Each rib of an umbrella's canopy is pushed open by a stretcher that hinges just below it. This part joins the two. Datum: the rib's centre line.

- Rib: rectangular tube, 12.8 mm wide and 17.6 mm high over its paint, corners rounded to 2 mm. A 4 mm rivet crosses it on the centre line.
- Stretcher: the same tube, on a 4 mm rivet 21.5 mm below. Its end runs 8 mm past that rivet, and it swings from 9 to 148 degrees, measured from the rib's outward direction.
- The stretcher pushes with up to 120 N.
- The cloth's seam lies 10.3 mm above the centre line and must not be worn through.
- Folded and opened daily, in rain.
- Eight per umbrella, so 320,000 a year.

At 320,000 a year a progressive die pays, so the bracket is a strap of 0.76 mm DC01, bent over the rib into a U and powder coated.

Its legs are 13.4 mm apart inside, or 13.3 mm over about 0.06 mm of powder on each face, which leaves about 0.2 mm beside rib and stretcher. The bends have an inside radius of 1.5 mm, smaller than the rib's 2 mm corners, so the strap lies flat on the rib's top. With the rib's paint and the strap's powder, that top ends 9.7 mm above the centre line, 0.6 mm below the seam.

Each leg has 4.2 mm holes for the two rivets. It takes half the push, 60 / (4 × 0.76) = 20 MPa in the lower hole.

The upper hole takes more, because the push also tips the strap. With the stretcher at 148 degrees, 120 × cos 32° = 102 N act along the rib, 21.5 mm below its rivet. The inner end of the strap's top, 10 mm from that rivet, then bears on the rib with 102 × 21.5 / 10 = 219 N. Another 120 × sin 32° = 64 N act across the rib, so the rivet holds √(102² + 283²) = 301 N. That is 150 / (4 × 0.76) = 49 MPa in each upper hole, well below the 140 MPa at which the softest DC01 yields.

The strap is 20 mm long, and the legs run 8 mm past the lower hole. Their ends are rounded to 5 mm, so no sharp corner faces the folded cloth.

The model, in FreeCAD:

```python
"""Rib bracket. Strap over the rib; the stretcher turns between its legs."""

import FreeCAD as App
import Part
from FreeCAD import Vector

IN = 25.4
PIN_HOLE = 4.2
RIB_H = 11 / 16 * IN
RIB_END = 8
BRACKET_DROP = 21.5
BRACKET_L = 20
BRACKET_W = 14.9
BRACKET_T = 0.76
BRACKET_BEND = 1.5
BRACKET_CORNER = 5

bottom = -BRACKET_DROP - RIB_END


def bent_block(width, top, radius):
    """Block from the leg ends up to z = top, with its upper edges along x rounded."""
    block = Part.makeBox(
        BRACKET_L, width, top - bottom, Vector(-BRACKET_L / 2, -width / 2, bottom)
    )
    bends = [
        e for e in block.Edges
        if abs(e.CenterOfMass.z - top) < 1e-4
        and abs(abs(e.CenterOfMass.y) - width / 2) < 1e-4
    ]
    return block.makeFillet(radius, bends)


outside = bent_block(BRACKET_W, RIB_H / 2 + BRACKET_T, BRACKET_BEND + BRACKET_T)
inside = bent_block(BRACKET_W - 2 * BRACKET_T, RIB_H / 2, BRACKET_BEND)

pin_holes = [
    Part.makeCylinder(PIN_HOLE / 2, 2 * BRACKET_W, Vector(0, -BRACKET_W, z), Vector(0, 1, 0))
    for z in (0, -BRACKET_DROP)
]

strap = outside.cut(inside)
corners = [
    e for e in strap.Edges
    if abs(e.CenterOfMass.z - bottom) < 1e-4
    and abs(abs(e.CenterOfMass.x) - BRACKET_L / 2) < 1e-4
]
strap = strap.makeFillet(BRACKET_CORNER, corners).cut(pin_holes)

result = strap
Part.show(result)
```
